- The belly half of a target drone's round rear body. Datum: body axis, y from the tail tip.
- Outside: radius 120 from y 230 to 1,920; 115 at y 155, 89 at y 70, closed at 0.
- Meets the upper half on the level centre plane, and the fore body at y 1,920. Inside each side seam, from y 235 forward, a polycarbonate strip 2 mm thick is bonded to both halves, and laps 24 mm of this one.
- Frames of radius 116.95 lie inside. Their 44 × 10 mm feet pass out at the keel at y 541, 727, 965 and 1,405, and 40° to each side at the last two.
- Through both side seams: tubes of 30 (y 990) and 20 (y 1,430), shaft 14 (y 591), socket 12 (y 797), pin 6 (y 727).
- Access hatch: 116 wide, y 90 to 222.
- Wires, hoses and shield screws pass too.
- Load: 1.2 kN m of body bending at y 1,410, shared with an upper half that is open 185 mm wide at the crown. Two aluminium longerons cross that opening, each of 70 mm² there and 103 mm above the axis.
- Sun, 70 °C; 100 a year.

The shape is a long half tube with a closed, rounded end, wanted a hundred times a year. I form it from polycarbonate in a hollow tool, which makes the outside true, and leave a 3 mm wall. The inside is not true: a formed wall strays by about 0.3 mm. Frames of radius 116.95 leave only 0.05, and side strips let into them at radius 116.9 only 0.1, so the shell wouldn't seat where it is thick. I therefore ask the designers of the frames and strips to bring both down to radius 116.5, with the strips' notches in the frames 0.4 further in. The small frame in the tail, at y 65, leaves about 0.15, and I ask for 0.4 off its radius too. The shell keeps its shape. Its gap to the frames and strips of radius 116.5 is then 0.5 mm, or 0.2 to 0.8 as the wall strays, and adhesive fills it. A cradle holds the shell by its true outside until that has cured.

The worst section is near y 1,410, at the slots for three frame feet. With these and the open crown taken off, about 35,000 mm³ of section modulus is left in the skins: alone, they would bear 34 MPa under 1.2 kN m. The yield is near 60 cold but about 48 at 70 °C, which leaves too little for the slots' corners. The two longerons, 30 times as stiff as the skins, raise the modulus at the belly to about 78,000 mm³: 1.2 kN m then gives 15 MPa, and three times that at a corner is 45, just under the yield.

The slots are cut straight down by the router. Those at the keel are 49 × 11 mm, so the feet pass without bearing on the skin. The tube holes are 1 mm over size, and the shaft's is 18 mm, for the same reason. The hatch opening leaves 1.2 mm all round.

Both butt edges stop 0.08 mm short of the joint for adhesive. Along the sides, the strips behind the seams carry the load, not these 3 mm edges. Small holes for wires, hose fittings and shield screws are drilled last.

The model, in FreeCAD:

```python
"""Body lower shell."""

import math
import FreeCAD as App
import Part
from FreeCAD import Vector

BODY_R = 120
WALL = 3
BORE = BODY_R - WALL
TAIL_LINE = [(0, 0), (24, 8), (46, 22), (72, 45), (89, 70), (102, 100), (115, 155), (BODY_R, 230)]  # radius, y
BREAK_Y = 1920  # seam between body and fore body
BUTT = 0.08
SEAM = 0.8  # gap round a hatch
TAIL_HATCH = (58, 90, 222)  # half width, rear, front
COAX_HOLE = 8
FRAME_T = 10
LIGHT_T = 8
TAIL_FRAME_Y = (245, 363)
ENGINE_FRAME_Y = (536, 722)
WING_FRAME_Y = (960, 1400)
JOINT_FRAME_Y = 1898
LUG_W = 44
SHOE_ANGLE = 140  # from the crown, so that the launcher's arms pass outside the nacelle
NOTCHED = [(y, LIGHT_T) for y in TAIL_FRAME_Y] + [(y, FRAME_T) for y in (*ENGINE_FRAME_Y, *WING_FRAME_Y, JOINT_FRAME_Y)]
JOINER_Y = (990, 1430)
JOINER_D = (30, 20)
ROOT_PIN_Y = ENGINE_FRAME_Y[1] + FRAME_T / 2
ROOT_PIN_D = 6
WING_LEAD_Y, ROOT_SOCKET_D = 797, 12
SWEEP = 11.5
FLAP_PIVOT = (63, 580)
SHAFT_HOLE = 18
PORT_D = 10
SHIELD_Y = (235, 736)
SHIELD_SCREW = 20
AIRBAG_LEAD_Y = 1440
OVERBOARD_AT = (930, 112)
COUPLING_AT = (1875, 130)
TERMINATION_ANTENNA_Y = 1790
BELLY_PASS, GROMMET_D = [(-15, 745), (15, 745)], 12  # fuel hose and engine loom go down here; the plugs pass before the slit grommets go in
CLEAR = {3: 3.4, 4: 4.5, 5: 5.5, 6: 6.6}


def sin(angle):
    return math.sin(math.radians(angle))


def cos(angle):
    return math.cos(math.radians(angle))


def polar(r, angle):
    """A point of a cross-section, by its angle from the crown toward the right wing."""
    return r * sin(angle), r * cos(angle)


def steps(a, b, count):
    return [a + (b - a) * k / count for k in range(count + 1)]


def hinge_y(s):
    return FLAP_PIVOT[1] + (s - FLAP_PIVOT[0]) / cos(SWEEP) * sin(SWEEP)


def spline(points, start, end):
    curve = Part.BSplineCurve()
    curve.interpolate(Points=points, InitialTangent=start, FinalTangent=end)
    return curve.toShape()


def bore(y, angle, d, depth=8, above=1):
    """What a drill takes out, square to the body's skin."""
    x, z = polar(BODY_R - depth, angle)
    dx, dz = polar(1, angle)
    return Part.makeCylinder(d / 2, depth + above, Vector(x, y, z), Vector(dx, 0, dz))


def tail_lines(inset):
    """Tail of the body's outline (x is the radius), and of the face that lies inset under it."""
    tail = spline([Vector(x, y, 0) for x, y in TAIL_LINE], Vector(cos(16), sin(16), 0), Vector(0, 1, 0))
    params = [tail.getParameterByLength(length) for length in steps(0, tail.Length, 14)]
    points = []
    for u in params:
        t = tail.tangentAt(u)
        points.append(tail.valueAt(u) + Vector(-t.y, t.x, 0) * inset)
    points[0] = Vector(0, inset / cos(16), 0)
    return tail, spline(points, tail.tangentAt(params[0]), tail.tangentAt(params[-1]))


def half_shell(front):
    """The lower half of the body's skin, short of its neighbours by the bond line."""
    outer, inner = tail_lines(WALL)
    tail_y = TAIL_LINE[-1][1]
    end = front - BUTT
    rim = Part.makePolygon([
        Vector(BODY_R, tail_y, 0),
        Vector(BODY_R, end, 0),
        Vector(BORE, end, 0),
        Vector(BORE, tail_y, 0),
    ])
    axis_line = Part.makeLine(Vector(0, WALL / cos(16), 0), Vector(0, 0, 0))
    profile = Part.Face(Part.Wire([outer] + rim.Edges + [inner, axis_line]))
    shell = profile.revolve(Vector(0, 0, 0), Vector(0, 1, 0), 180)
    below = Part.makeBox(4 * BODY_R, front + 20, 2 * BODY_R - BUTT, Vector(-2 * BODY_R, -10, -2 * BODY_R))
    return shell.common(below)


def slot(x, y, width, length, r):
    """An upright cutter with rounded corners, centred at x, y."""
    box = Part.makeBox(width, length, 2 * BODY_R, Vector(x - width / 2, y - length / 2, -2 * BODY_R))
    return box.makeFillet(r, [e for e in box.Edges if e.BoundBox.ZLength > BODY_R])


def body_lower_cuts():
    half, rear, front = TAIL_HATCH
    gap = 1.5 * SEAM
    cuts = [slot(0, (rear + front) / 2, 2 * (half + gap), front - rear + 2 * gap, 2 + gap)]
    for y in (*ENGINE_FRAME_Y, *WING_FRAME_Y):
        cuts.append(slot(0, y + FRAME_T / 2, LUG_W + 5, FRAME_T + 1, 3.2))
    for side in (-1, 1):
        for y in WING_FRAME_Y:
            cuts.append(slot(side * polar(BODY_R, SHOE_ANGLE)[0], y + FRAME_T / 2, LUG_W + 2, FRAME_T + 1, 3.2))
    for x, y in BELLY_PASS:
        cuts.append(Part.makeCylinder(GROMMET_D / 2, 2 * BODY_R, Vector(x, y, -2 * BODY_R)))
    return cuts


def seam_holes():
    """The holes along the seam, across both sides: joiners, wing lead, root pin and flap shaft."""
    holes = [(y, d + 1) for y, d in zip(JOINER_Y, JOINER_D)] + [(WING_LEAD_Y, ROOT_SOCKET_D + 0.2)]
    holes += [(ROOT_PIN_Y, ROOT_PIN_D + 1), (hinge_y(BORE), SHAFT_HOLE)]
    return [Part.makeCylinder(d / 2, 2 * BODY_R + 2, Vector(-BODY_R - 1, y, 0), Vector(1, 0, 0)) for y, d in holes]


SHIELD_SCREWS = [(y + thick / 2, 180 + side * SHIELD_SCREW) for y, thick in NOTCHED if y < SHIELD_Y[1] for side in (-1, 1)]

part = half_shell(BREAK_Y)
drilled = seam_holes()
drilled += [bore(y, angle, CLEAR[3]) for y, angle in SHIELD_SCREWS]
drilled += [bore(y, angle, PORT_D + 0.2) for y, angle in (OVERBOARD_AT, COUPLING_AT)]
drilled += [bore(y, 180, COAX_HOLE) for y in (AIRBAG_LEAD_Y, TERMINATION_ANTENNA_Y)]
for cutter in body_lower_cuts() + drilled:
    part = part.cut(cutter)

result = part
Part.show(result)
```
